A folding rotor needs a hub that joins two free-swinging blades to its shaft. All sizes in mm, with heights from the arm's upper face and the rotor's axis as centre.

The shaft's knurled end is 1.3 across, with crests that stand 0.04 higher, and reaches from 1.3 up to 4.5; the hub is pressed on it from above. Around the shaft the arm has a well, 4.6 across with its floor at 0.8, in a dome that rises to 2.3. The blades pivot 4.7 either side of the axis. Their eyes have a 2.4 bore and a radius of 2.4, and lie between 5.7 and 7.2. A cap closes over them, its underside at 7.3 but for a boss on the axis, 3.5 across, that reaches down to 7.2. It is held by one 1.2 × 3 tapping screw on the axis whose head seats at 8.0. The cap can take pivot ends up to 8.0.

At 12,000 rpm each blade pulls outward with 7 N, and the shaft brings up to 2.6 N mm. We build 400,000 a year.

Two blades pulling 7 N each way set the layout: a plate between the pivots that carries the pull straight across. It is 15.6 × 6.4 mm and 1.1 mm thick, with rounded ends that let the blades swing far back.

Two posts of 2.2 mm leave the eyes 0.2 mm of play. They rise to 7.9, past the eyes and into the cap, so they are held at both ends. Even without the cap, 7 N acting 0.85 mm above the plate bends a post with only 6 MPa, so moulded ABS posts do, and steel pins aren't needed.

Below the plate a boss, 3.9 mm across at its foot, reaches down into the arm's well to 1.1. That gives the press fit about 3 mm of length while the rotor stays low. The bore is 1.28 mm, for the knurl to bite. Above, a central column meets the cap at 7.2, so tightening the screw can't pinch the blades; its screw hole continues down to the shaft's bore.

The model, in OpenSCAD:

```openscad
// Rotor hub.

$fn = 96;
eps = 0.01;

DRAFT = 1.0;
LEAST_DRAFT = 0.6;
FINE_PILOT = 0.95;
SHAFT_TOP = 4.5;
HUB_SEAT_D = 1.3;  // the shaft's knurled end, without the crests
KNURL_PRESS = 0.02;
HUB = [15.6, 6.4];
HUB_CORNER = 2.8;
HUB_FOOT_Z = 1.1;
HUB_PLATE_Z = 4.5;
HUB_DECK_Z = 5.6;
HUB_BOSS_D = 3.9;
COLUMN_D = 3.5;
COLUMN_TOP = 7.2;
BLADE_PIVOT = 4.7;
POST_D = 2.2;
POST_TOP = 7.9;
POST_CHAMFER = 0.3;

// Boss or cored hole of diameter d at the height tip, widening by angle toward the height root.
// It starts eps before the root, to overlap the face there.
module peg(root, tip, d, angle = 0) {
    height = abs(tip - root) + eps;
    translate([0, 0, root])
        mirror([0, 0, tip < root ? 1 : 0])
            translate([0, 0, -eps])
                cylinder(h = height, r1 = d / 2 + height * tan(angle), r2 = d / 2);
}

// Cored hole for a tapping screw, of diameter d halfway, with a lead-in.
module pilot(face, tip, d) {
    taper = abs(tip - face) * tan(LEAST_DRAFT);
    peg(face, tip, d - taper, LEAST_DRAFT);
    lead_in(face, sign(tip - face), d + taper - 0.01);
}

// Chamfer at the mouth of a hole that runs from the height z in the direction inward.
module lead_in(z, inward, d, size = 0.2) {
    peg(z, z + inward * size, d, 45);
}

module post() {
    hull() {
        peg(HUB_DECK_Z, POST_TOP - POST_CHAMFER, POST_D);
        peg(HUB_DECK_Z, POST_TOP, POST_D - 2 * POST_CHAMFER);
    }
}

module hub() {
    difference() {
        union() {
            translate([0, 0, HUB_PLATE_Z])
                linear_extrude(HUB_DECK_Z - HUB_PLATE_Z)
                    offset(r = HUB_CORNER)
                        square([HUB[0] - 2 * HUB_CORNER, HUB[1] - 2 * HUB_CORNER], center = true);
            peg(HUB_PLATE_Z, HUB_FOOT_Z, HUB_BOSS_D, DRAFT);
            for (x = [BLADE_PIVOT, -BLADE_PIVOT])
                translate([x, 0, 0])
                    post();
            peg(HUB_DECK_Z, COLUMN_TOP, COLUMN_D);
        }
        peg(HUB_FOOT_Z, SHAFT_TOP, HUB_SEAT_D - KNURL_PRESS);
        lead_in(HUB_FOOT_Z, 1, HUB_SEAT_D - KNURL_PRESS, 0.3);
        pilot(COLUMN_TOP, SHAFT_TOP - eps, FINE_PILOT);
    }
}

hub();
```
